- Locks the walls of a flat-pack desk bin. It passes through an eye in a wall's tab and stops the neighbouring side wall from sliding off.
- Datum: the outer face of the wall that has the tab; the key enters from there.
- Eye: 10 mm high and 3 mm deep, in the middle of a tab 20 mm high. Between the side wall's face and the eye's far edge there is 3.2 mm.
- The space in front of the eye and behind it is free for 15 mm.
- It goes in by thumb, stays in when the bin is carried, and comes out by hand for repairs.
- Eyes vary slightly from batch to batch.
- The walls are 3 mm MDF.
- 4,000 a year, four to a bin.

Free offcuts of 3 mm MDF fit the 3.2 mm gap, so the keys are laser-cut from them.

The stem grips the eye's top and bottom: it is 10.03 mm high over the eye's 3 mm depth. I estimate 30 N to seat it, which a thumb can give; this is to be tested.

Ahead of that, the last 4 mm tapers by 0.4 mm a side. The taper finds the eye, and as it is longer than the eye is deep, a tight key still reaches through.

Behind it, the root widens by 0.2 mm a side over 1 mm. The head stops 1 mm short of the wall, so a slack key can be pushed further in, onto this wedge.

The head, 19.5 x 3.5 mm, gives the thumb a broad edge and fingers something to pull.

The model, in CadQuery:

```python
"""Key. The stem enters a tab's eye at x = 0."""

import cadquery as cq

SHEET = 3  # measured for each batch of MDF (2.8 to 3.2): slots and eyes follow it, and the laser's kerf offset stays as it is
EYE_H = 10
KEY_HEAD_H = 19.5
KEY_HEAD_L = 3.5
KEY_STEM_L = 7
KEY_GRIP = 0.03  # the stem is this much higher than its eye: a thumb seats it with about 30 N
KEY_TAPER_L, KEY_TAPER = 4, 0.4  # longer than the eye is deep, so that a tight key still reaches through
KEY_DRAW, KEY_WEDGE = 1, 0.2  # the stem's root is a self-locking wedge: a slack key is pushed further in

half = (EYE_H + KEY_GRIP) / 2
flank = [(-KEY_DRAW, half + KEY_WEDGE), (0, half), (KEY_STEM_L - KEY_TAPER_L, half), (KEY_STEM_L, half - KEY_TAPER)]
head = [(-KEY_DRAW - KEY_HEAD_L, KEY_HEAD_H / 2), (-KEY_DRAW, KEY_HEAD_H / 2)]
upper = head + flank

result = (
    cq.Workplane("XY")
    .polyline([(x, -y) for x, y in upper] + upper[::-1])
    .close()
    .extrude(SHEET)
)
```
